Background: cables and an air hose run from a cabinet along the inside of a robot's floor track, under a passing carriage. They need a covered way along each 2,450 mm track module.

Measured from the module's middle and centre line:

- Contents: five lines of 12 mm, four of 10 and one of 6.
- Support: flat steel rungs 45 mm wide, at 0, ±540 and ±1,080 mm along the track. Their tops are level.
- Bars 30 mm wide cross the track at 1,195 to 1,225 mm, flush with the rungs. The lines must be able to drop between the last rung and this bar.
- Room: 190 to 262 mm to one side of the centre line, and 80 mm above the rungs.
- The way may not cross the module's end.
- Indoors, card dust; 240 a year.

The ten lines lie in two layers: four of 12 with the 6 take 54 mm, and one of 12 with four of 10 take 52. Two layers of 12 are 24 high. A 60 x 30 x 2 rectangular tube, 56 x 26 inside, would just hold them, but they would fill 62% of it, where 45% is the usual limit for drawing in. So the tube is 60 x 60 x 2, of which they fill 29%, and being closed it keeps out dust and stray tools. It is S235, so it can be welded straight onto the rungs. It lies 196 to 256 mm from the centre line, with 6 mm to spare on both sides of its room, and 20 above it.

The tube is 2,430 mm long on top, 10 short of the module's end on each side. Both ends are sawn at a slant, 60° from square, so the underside stops 104 mm earlier than the top, still 9 mm beyond the last rung. That leaves a mouth facing down, 84 mm clear of the cross bar, where the lines drop out while the roof still covers them. Two saw cuts make the whole piece. The cut edges must be rounded before cables are drawn in.

The mouth needs the tube's height too. A fixed 12 mm cable wants to turn on about four times its diameter, 48, and with the upper layer outside it that takes 66 mm. A tube 30 high, sawn at the same slant, would leave only 32 mm. The two layers are 24 mm thick, so the lower lines would have to turn down on a radius of 14.

The model, in OpenSCAD, has its cut edges unrounded:

```openscad
/*
Duct for the cabinet's cables and air hose; its ends are undercut, so that they can leave downward.

The origin is the middle of the tube, 226 to the side of the track's centre line and 30 above the rungs; x runs along the track, z up.
*/

$fn = 96;

MODULE = 2450;
DUCT_W = 60;
DUCT_H = 60;  // with the slant of its ends, it gives the lines room to turn down
DUCT_WALL = 2;
DUCT_LONG = MODULE - 20;
DUCT_MOUTH = 60;

eps = 0.1;

end = DUCT_LONG / 2;
back = DUCT_H * tan(DUCT_MOUTH);
high = DUCT_H / 2;
over = eps * tan(DUCT_MOUTH);

// A rounded rectangle, centred on the origin.
module oblong(wide, high, r) {
    offset(r = r)
        square([wide - 2 * r, high - 2 * r], center = true);
}

module box_section(wide, high, wall, corner) {
    difference() {
        oblong(wide, high, corner);
        oblong(wide - 2 * wall, high - 2 * wall, corner - wall);
    }
}

module duct() {
    intersection() {
        rotate([90, 0, 90])
            linear_extrude(DUCT_LONG + 4 * over, center = true)
                box_section(DUCT_W, DUCT_H, DUCT_WALL, 2 * DUCT_WALL);

        // the slanted ends, carried on past the top and bottom of the tube
        rotate([90, 0, 0])
            linear_extrude(2 * DUCT_W, center = true)
                polygon([
                    [back - end + over, -high - eps],
                    [end - back - over, -high - eps],
                    [end + over, high + eps],
                    [-end - over, high + eps]
                ]);
    }
}

duct();
```
